We need the turning housing of a hub motor in a delivery robot's drive wheel, 400 a year. Measure from the tyre's mid-plane, plus being outboard.

- Tyre: bonded on, bore 122.06, 46 wide.
- Magnet ring: bonded inside, 107.94 outside, from -17 to +9. Its 98 bore runs round a fixed 97 stator.
- Stator coils: reach +11.5 between radii 35 and 46. The stator's hub, 30 across, reaches +11.
- Outboard bearing: 28 x 7, from +12 to +19, pressed in. The axle ends at +19.
- Inboard cover: enters at -23 with a pilot 107.96 across and 2 deep, over a gasket, with six M3 screws on a 115 circle.

The wheel carries about 400 N and passes 25.5 N m at peak. Floors are mopped wet. Outboard there is room to +25.

The air gap is only 0.5 mm, so the magnet bore and the bearing seat must share one axis. I turn the rim from a 6061 billet and cut both in one chucking. At 400 a year that also avoids casting tools.

It is a cup, 122 across and 46 long, closed outboard so that water has no way in there. The 108 bore ends in a ledge at +9, which sets the magnet ring's depth. The wall beside it is 7 thick, which leaves 2 mm on each side of the M3 threads.

The end wall is 11 thick round the bearing. Pockets 7 deep take weight out and leave a 4 mm skin with six ribs, each 6 thick, to carry the wheel load from bearing to rim. Beyond radius 31 the ribs are cut back by 2, so they pass 2.5 clear of the coils.

The model, in FreeCAD:

```python
"""Wheel rim. A cup with a ledge for the magnet ring and a ribbed end wall round the bearing seat."""

import FreeCAD as App
import Part
from FreeCAD import Vector

TYRE_W = 46
RIM_D, RIM_BORE, RIM_FLOOR, RIM_LEDGE = 122, 108, 12, 9
RIB_T, RIB_COUNT, POCKET_R, POCKET_DEPTH, COIL_RELIEF = 6, 6, (20, 49), 7, (31, 2)  # the relief leaves 2.5 over the coils
COVER_PCD = 115
COVER_SCREWS = 6
COVER_THREAD = 9
OUTER_BEARING = (15, 28, 7)
SEAT_FIT = 0.02
PITCH = {3: 0.5, 4: 0.7, 5: 0.8, 6: 1, 8: 1.25}
UP = Vector(0, 0, 1)
DOWN = Vector(0, 0, -1)


def turned(profile):
    """A round body from its half section of (radius, z) points."""
    points = [Vector(r, 0, z) for r, z in profile]
    face = Part.Face(Part.makePolygon(points + points[:1]))
    return face.revolve(Vector(0, 0, 0), UP, 360)


def tapped(d, depth):
    """A blind tapped hole along -Z, drilled three pitches deeper than its thread."""
    thread = Part.makeCylinder(d / 2, depth, Vector(0, 0, 0), DOWN)
    drill = Part.makeCylinder(round(d - PITCH[d], 1) / 2, depth + 3 * PITCH[d], Vector(0, 0, 0), DOWN)
    return thread.fuse(drill).removeSplitter()


def ring(outside, bore, height):
    return Part.makeCylinder(outside / 2, height).cut(Part.makeCylinder(bore / 2, height))


def rim_profile():
    """The outside, and the bore from its mouth."""
    r, w, bore, seat, floor = RIM_D / 2, TYRE_W / 2, RIM_BORE / 2, (OUTER_BEARING[1] - SEAT_FIT) / 2, RIM_FLOOR + OUTER_BEARING[2]
    relief = OUTER_BEARING[1] / 2 - 2
    return [(r - 1, w), (r, w - 1), (r, -w)], [
        (bore + 0.5, -w), (bore, 0.5 - w), (bore, RIM_LEDGE), (bore - 3, RIM_LEDGE), (bore - 3, RIM_FLOOR),
        (seat + 0.5, RIM_FLOOR), (seat, RIM_FLOOR + 0.5), (seat, floor), (relief, floor), (relief, floor + 1),
    ]


def rim_pockets():
    pockets = ring(2 * POCKET_R[1], 2 * POCKET_R[0], POCKET_DEPTH)
    rib = Part.makeBox(RIM_D / 2, RIB_T, POCKET_DEPTH, Vector(0, -RIB_T / 2, 0))
    for i in range(RIB_COUNT):
        pockets = pockets.cut(rib.rotated(Vector(0, 0, 0), UP, i * 360 / RIB_COUNT))
    rounded = []
    for pocket in pockets.Solids:
        corners = [e for e in pocket.Edges if e.BoundBox.ZLength > POCKET_DEPTH / 2]
        rounded.append(pocket.makeFillet(5.5, corners))
    return rounded


outside, bore = rim_profile()
rim = turned([(0, TYRE_W / 2), *outside, *bore, (0, bore[-1][1])])
rim = rim.cut([pocket.translated(Vector(0, 0, RIM_FLOOR)) for pocket in rim_pockets()])

# the ribs stand back from the coils' end turns
relief = ring(2 * POCKET_R[1], 2 * COIL_RELIEF[0], COIL_RELIEF[1])
rim = rim.cut(relief.translated(Vector(0, 0, RIM_FLOOR)))

screw = tapped(3, COVER_THREAD).rotated(Vector(0, 0, 0), Vector(1, 0, 0), 180)
screw = screw.translated(Vector(COVER_PCD / 2, 0, -TYRE_W / 2))
rim = rim.cut([screw.rotated(Vector(0, 0, 0), UP, i * 360 / COVER_SCREWS) for i in range(COVER_SCREWS)])

result = rim
Part.show(result)
```
